This is one dry section of an underwater vehicle's pressure hull, 200 mm outside and 400 mm long. Positions run forward from its aft end; angles run from the top over starboard.

- Seawater at 2.0 MPa outside, air inside; 2.2 kN of tension when towed.
- Each end takes a ring's spigot, 44 mm long: 190.9 mm across for the first 23 mm, then 188.9 mm under two O-rings at 30.5 and 37.5 mm. A ridge of 192.7 mm enters 1.95 mm.
- A 3 mm locking cord lies half in the ring, 17.5 mm from each end, and is fed in from port.
- An M4 screw at 205°, 9 mm from each end, stops rotation but takes no end load.
- A 45.9 mm instrument seat at 301 mm, 180°, has a 47.9 mm head, 4.5 mm deep.
- Three 15.9 mm threaded inserts have 17.9 mm heads, 3.5 mm deep with a 118° cone underneath: at 267 and 335 mm, 180°, and at 175 mm, 242°.
- Equipment slides through on two feet, at 149° and 211°, that follow a 185.9 mm circle; rubber bumpers above take up the play. It passes clear of the seat and the inserts, which stand 13 and 11 mm into the bore.
- 12 a year.

External pressure sets the wall. In 6061-T6, 7 mm buckles at 70,000/(4 × 0.91) × (7/96.5)³ = 7.3 MPa, 3.7 times the load, and leaves a 186 mm bore for the equipment.

The tube is turned. Each socket steps from 191 mm at the cord to 189 mm at the seals, so the O-rings pass the cord groove without touching it. The seal land keeps 5.5 mm of wall: 2.0 × 100/5.5 = 36 MPa. The cord groove leaves 2.9 mm, but it lies outside the seals, with the sea on both sides.

The inserts are welded, and welding distorts, so both sockets are bored afterwards. Each insert's hole has a ledge under the head, which takes the sea's push off the weld.

A 44 × 10 mm slot on the port side admits each cord. The screw's slot allows 1 mm of travel each way along the hull, so the screw cannot take end load. Notches in the end faces let two blades part the joint.

CAD program (CadQuery, mm):

```python
"""Navigation tube."""

from math import radians, tan
import cadquery as cq

SEAM_BREAK = 0.2


def radial(x, clock=0, radius=0):
    """A place on a piece that shares the hull's axis, with z pointing outward."""
    return cq.Location((x, 0, 0)) * cq.Location((0, 0, 0), (1, 0, 0), clock) * cq.Location((0, 0, radius))


def mirrored(profile, about=0):
    return [(2 * about - a, r) for a, r in profile]


HULL_R, HULL_WALL = 100, 7  # rated for 200 m of seawater; the wall leaves 1.5 a side for boring the seal lands
BORE_R = HULL_R - HULL_WALL
FORE, AFT = 715, 1115  # flush joints
LOCK_R = 95.5
SEAL_R = 94.5
REBATE, REBATE_R = 2, 96.6  # a ring's ridge stops in it with the cord's grooves in line; the tubes' ends still butt
CLOCK_SCREW_AT, CLOCK_SCREW_ANGLE, CLOCK_TRAVEL, CLOCK_SLOT, CLOCK_RECESS = 9, 205, 1, 4.1, (8.2, 2.3)
CORD_AT = 17.5
CORD_GROOVE = 3.15
CORD_ANGLE, CORD_SLOT = 270, (44, 10)  # the cords are fed in from port, clear of keels and hook
PRY_NOTCH, PRY_AT = (14, 5), (0.5, 29)  # in each tube end, above and below on the port side
SOCKET_GROOVE_R = LOCK_R + CORD_GROOVE / 2
TUBE_RIM = [(SEAM_BREAK, HULL_R), (0, HULL_R - SEAM_BREAK)]
SOCKET = [
    (0, REBATE_R + 0.3), (0.3, REBATE_R), (REBATE, REBATE_R), (REBATE, LOCK_R + 0.3), (REBATE + 0.8, LOCK_R),
    (CORD_AT - CORD_GROOVE / 2, LOCK_R), (CORD_AT - CORD_GROOVE / 2, SOCKET_GROOVE_R),
    (CORD_AT + CORD_GROOVE / 2, SOCKET_GROOVE_R), (CORD_AT + CORD_GROOVE / 2, LOCK_R),
    (23, LOCK_R), (26, SEAL_R), (45, SEAL_R), (49, BORE_R),
]
BOSS_D = 16
SEAT_D = 46
SEAT_HEAD = 4.5
LEDGE = 1
LEDGE_DEPTH = 3.5
DOPPLER_AT = 814
DOPPLER_SCREWS = (34, -34)
HULL_ANODES = [(940, 242)]
BOSSES = [(DOPPLER_AT - x, 180) for x in DOPPLER_SCREWS] + HULL_ANODES


def drill(d, depth):
    """A drilled hole's tool with its drill point, going down from the origin."""
    r = d / 2
    return (
        cq.Workplane("XZ")
        .polyline([(0, 1), (r, 1), (r, -depth), (0, -depth - r / tan(radians(59)))])
        .close()
        .revolve(360, (0, 0, 0), (0, 1, 0))
        .val()
    )


# The tube's origin is the middle of its aft end.
length = AFT - FORE
tube = (
    cq.Workplane("XY")
    .polyline([*TUBE_RIM, *SOCKET, *mirrored(TUBE_RIM + SOCKET, length / 2)[::-1]])
    .close()
    .revolve(360, (0, 0, 0), (1, 0, 0))
)

tube = tube.cut(
    cq.Workplane(cq.Plane(radial(0, CORD_ANGLE, HULL_R)))
    .pushPoints([(CORD_AT, 0), (length - CORD_AT, 0)])
    .slot2D(*CORD_SLOT, angle=90)
    .extrude(2 * HULL_WALL, both=True)
)
tube = tube.cut(
    cq.Workplane("XY")
    .pushPoints([PRY_AT, (length - PRY_AT[0], PRY_AT[1])])
    .slot2D(*PRY_NOTCH, angle=90)
    .extrude(HULL_R, both=True)
)

# The clocking screws' slots, and the flat-floored recesses for their heads.
for x in (CLOCK_SCREW_AT, length - CLOCK_SCREW_AT):
    for width, depth in ((CLOCK_SLOT, HULL_WALL), CLOCK_RECESS):
        tube = tube.cut(
            cq.Workplane(cq.Plane(radial(x, CLOCK_SCREW_ANGLE, HULL_R)))
            .slot2D(2 * CLOCK_TRAVEL + width, width)
            .extrude(depth, both=True)
        )

for d, depth in ((SEAT_D, 2 * HULL_WALL), (SEAT_D + 2 * LEDGE, SEAT_HEAD + 1)):
    tube = tube.cut(
        cq.Workplane(cq.Plane(radial(AFT - DOPPLER_AT, 180, HULL_R + 1)))
        .circle(d / 2)
        .extrude(-depth)
    )

for d, depth in ((BOSS_D, HULL_WALL + 2), (BOSS_D + 2 * LEDGE, LEDGE_DEPTH)):
    for s, clock in BOSSES:
        tube = tube.cut(cq.Workplane(obj=drill(d, depth).moved(radial(AFT - s, clock, HULL_R))))

result = tube
```
